A rover's controller board sits in the middle of its box, above and between the drive motors. One support is needed. It also ties the box's two side rails together.

Datum: the middle of the floor's top face, x along the box, y across, z up.
- The rails' inner faces are at y = ±70 mm. An M3 screw comes through each from outside at x = 0, z = 44.5.
- The board's underside lies at z = 42. Its 3.2 mm holes are at (±20.5, ±14) and (0, ±57), and its ends reach y = ±61.
- Motors leave 51 mm free in x where y is within ±45 mm; further out, drive housings leave 47 mm.
- Loads are the board and the push of plugging in leads from above.
- The board is screwed down from above, and may come off a few times.
- Dry, indoors.

Six tall posts and two end brackets on one base suit a filament print in ABS, built standing on that base.

The base rests on the floor, so the push of a plug goes straight down the posts. It is 2 mm thick: a frame 48 x 36 mm under the four inner posts, and a strip 14 mm wide that runs the full 140 mm from rail to rail. The 48 mm leaves 1.5 mm to the motors on each side. A 3 mm rib along the strip, 8 mm high from the floor, stiffens the long thin part.

At each end an upright rises to the rail screw and holds a brass insert, since that joint pulls the box together. The board's posts are 7 mm thick with 2.3 mm pilot holes, 10 mm deep, for thread-forming screws. They are enough for a joint that is seldom undone. The end brackets start at y = 62, which leaves the board 1 mm at each end.

The part in OpenSCAD (millimetres):

```openscad
// Board tray. Ties the two rails together at their centre screws and carries the controller above the motors.
//
// Here z = 0 is the underside of the 3 mm floor, so heights are 3 mm more than from the floor's top face.

$fn = 96;
eps = 0.01;

BOX_H = 95;
BOX_W = 146;
HIP_Z = BOX_H / 2;
INSERT_D = 4;
INSERT_HOLE = 7;
BOSS_D = 8;
// for 2.9 mm thread-forming screws
PILOT_D = 2.3;
PILOT_DEPTH = 10;
PILOT_BOSS = 7;
PANEL = 3;
TRAY_W = 48;
TRAY_T = 2;
TRAY_RUNNER = 9;
TRAY_EAR_W = 14;
TRAY_EAR_T = 3;
CONTROLLER_Z = 45;
CONTROLLER_HOLES = [
    for (x = [-20.5, 20.5], y = [-14, 14]) [x, y],
    [0, -57],
    [0, 57]
];

length = BOX_W - 2 * PANEL;
top = HIP_Z + BOSS_D / 2 + 1;

module rod(d, z0, z1) {
    translate([0, 0, z0])
        cylinder(d = d, h = z1 - z0);
}

module block(length, width, z0, z1) {
    translate([-length / 2, -width / 2, z0])
        cube([length, width, z1 - z0]);
}

module rounded_rectangle(length, width, r) {
    offset(r = r)
        square([length - 2 * r, width - 2 * r], center = true);
}

module tray_outline() {
    difference() {
        rounded_rectangle(TRAY_W, 4 * TRAY_RUNNER, PILOT_BOSS / 2);
        rounded_rectangle(TRAY_W - 2 * TRAY_RUNNER, 2 * TRAY_RUNNER, 3);
    }
    square([TRAY_EAR_W, length], center = true);
}

difference() {
    union() {
        translate([0, 0, PANEL])
            linear_extrude(TRAY_T)
                tray_outline();
        block(TRAY_EAR_T, length, PANEL, PANEL + 8);
        for (side = [-1, 1]) {
            translate([0, side * (length - TRAY_EAR_T) / 2, 0])
                block(TRAY_EAR_W, TRAY_EAR_T, PANEL, top);
            translate([0, side * (length - INSERT_HOLE - 1) / 2, 0])
                block(BOSS_D, INSERT_HOLE + 1, PANEL, top);
        }
        for (p = CONTROLLER_HOLES)
            translate(p)
                rod(PILOT_BOSS, PANEL, CONTROLLER_Z);
    }
    for (side = [-1, 1])
        translate([0, side * length / 2, HIP_Z])
            rotate([-side * 90, 0, 0])
                rod(INSERT_D, -INSERT_HOLE, eps);
    for (p = CONTROLLER_HOLES)
        translate(p)
            rod(PILOT_D, CONTROLLER_Z - PILOT_DEPTH, CONTROLLER_Z + eps);
}
```
